This is the front half of a drone's tilting camera housing. Its datum is the tilt axis at mid-width. The rear half meets it on the upright plane through the axis: 20.2 mm wide, from 8.7 mm below to 8.4 mm above, with the lower left corner cut off by 4.3 mm. Fixed 5.0 mm stems enter along the axis from both sides, between bracket faces 13.2 mm out. The tilt servo reaches 3.0 mm forward of the axis. The camera module is 8.4 mm square and 4.6 mm deep, with a barrel 7.7 mm in diameter and 1.3 mm long in front, centred 4.4 mm right and 3.0 mm down. A smoked window of 4.0 mm sits 5.0 mm up on the middle. The housing turns 90° down over ground 17 mm below the axis and must clear it by 3 mm. Make 60,000 a year.

The depth is a sum: 3.0 mm of servo, 0.6 mm of air, 4.6 mm of module and a 1.8 mm face make 10.0 mm. The lower front corner then sweeps 13.0 mm, which leaves 4.0 mm over the ground.

Splitting the housing on the tilt axis gives each half an open half-bore, so a two-plate mould forms the bearings without slides. It also lets the servo be laid in before the halves are glued. The material is painted ABS with 1.1 mm side walls.

The half-bores are 5.2 mm for the stems. Hubs of 10.6 mm surround them, and 7 mm thrust rings end at 13.1 mm, about 0.1 mm from each bracket face.

Two panels are sunk 0.8 mm into the face. The lens barrel ends 0.5 mm behind the outer rim, which takes the scratches when the camera is laid on its face.

The part in CadQuery (millimetres):

```python
"""Camera front. From the tilt axis at mid-width, z points forward, y up and x to the drone's own left."""

import math
import cadquery as cq

THIN = 1.1
PLAY = 0.1  # a side, between mouldings
CAMERA_HALF, CAMERA_LOW, CAMERA_HIGH = 10.1, -8.7, 8.4
CAMERA_FRONT, CAMERA_CORNER = 10, 4.3
CAMERA_HUB_D, CAMERA_HUB = 10.6, 12.6
CAMERA_THRUST = (7, 13.1)
CAMERA_FACE, CAMERA_RECESS, CAMERA_BEVEL = 1.8, 0.8, 35
CAMERA_PANELS = [[(-8.9, 2.7, 0.6), (5.2, 2.7, 0.5), (3.1, 7.3, 0.6), (-8.9, 7.3, 0.6)],
                 [(-8.9, -7.6, 0.6), (3.9, -7.6, 0.8), (8.1, -3.1, 0.8), (5.6, 1.6, 0.8), (-8.9, 1.6, 0.6)]]
LENS, LENS_D = (-4.4, -3), 7.7
SMALL_LENS, SMALL_LENS_D = (0, 5), 4
DRUM_STEM_D = 5

CAMERA_PLAN = [(-CAMERA_HALF, CAMERA_LOW, 1.2), (CAMERA_HALF - CAMERA_CORNER, CAMERA_LOW, 1.2),
               (CAMERA_HALF, CAMERA_LOW + CAMERA_CORNER, 1.2),
               (CAMERA_HALF, CAMERA_HIGH, 1.2), (-CAMERA_HALF, CAMERA_HIGH, 1.2)]


def outline(corners, z=0, inset=0):
    """A wire through counter-clockwise corners (x, y, radius), moved in by inset."""
    points, ends = [cq.Vector(x, y, z) for x, y, _ in corners], []
    for k, here in enumerate(points):
        come = (here - points[k - 1]).normalized()
        go = (points[(k + 1) % len(points)] - here).normalized()
        half_turn = come.getAngle(go) / 2
        inward = cq.Vector(0, 0, 1).cross(come + go).normalized()
        tip = here + inward * (inset / math.cos(half_turn))
        radius = max(corners[k][2] - inset, 0.2)
        reach, bulge = radius * math.tan(half_turn), radius / math.cos(half_turn) - radius
        ends.append((tip - come * reach, tip + inward * bulge, tip + go * reach))
    edges = []
    for corner, after in zip(ends, ends[1:] + ends[:1]):
        edges.append(cq.Edge.makeThreePointArc(*corner))
        edges.append(cq.Edge.makeLine(corner[-1], after[0]))
    return cq.Wire.assembleEdges(edges)


def ruled(*wires):
    return cq.Workplane(obj=cq.Solid.makeLoft(list(wires), True))


def prism(corners, z0, z1, draft, inset=0):
    """The outline at z0, narrowing by the draft on its way up or down to z1."""
    narrowing = abs(z1 - z0) * math.tan(math.radians(draft))
    return ruled(outline(corners, z0, inset), outline(corners, z1, inset + narrowing))


def on_tilt_axis(d):
    return cq.Workplane("YZ").circle(d / 2).extrude(20, both=True)


def camera_hubs(inset=0.0):
    """The halves of both hubs on the front side of the axis."""
    block = cq.Workplane("XY").rect(2 * (CAMERA_HUB - inset), 2 * (9 - inset)).extrude(9, taper=0.6)
    return on_tilt_axis(CAMERA_HUB_D - 2 * inset).intersect(block)


def thrust_rings():
    """They leave the camera little end play between the bracket's cheeks."""
    d, x = CAMERA_THRUST
    return on_tilt_axis(d).intersect(cq.Workplane("XY").rect(2 * x, 18).extrude(9, taper=0.6))


def make_camera_front():
    inner = CAMERA_FRONT - CAMERA_FACE
    front = (
        ruled(outline(CAMERA_PLAN), outline(CAMERA_PLAN, CAMERA_FRONT - 0.4, 0.1), outline(CAMERA_PLAN, CAMERA_FRONT, 0.45))
        .union(camera_hubs())
        .union(thrust_rings())
        .cut(prism(CAMERA_PLAN, 0, inner, 0.6, THIN))
        .cut(camera_hubs(THIN))
        .cut(on_tilt_axis(DRUM_STEM_D + 2 * PLAY))
    )
    for panel in CAMERA_PANELS:
        front = front.cut(prism(panel, CAMERA_FRONT, CAMERA_FRONT - CAMERA_RECESS, CAMERA_BEVEL))
    for at, d in [(LENS, LENS_D), (SMALL_LENS, SMALL_LENS_D)]:
        front = front.cut(
            cq.Workplane("XY", origin=(*at, inner - 1)).circle((d + PLAY) / 2).extrude(CAMERA_FACE + 1)
        )
    return front


result = make_camera_front()
```
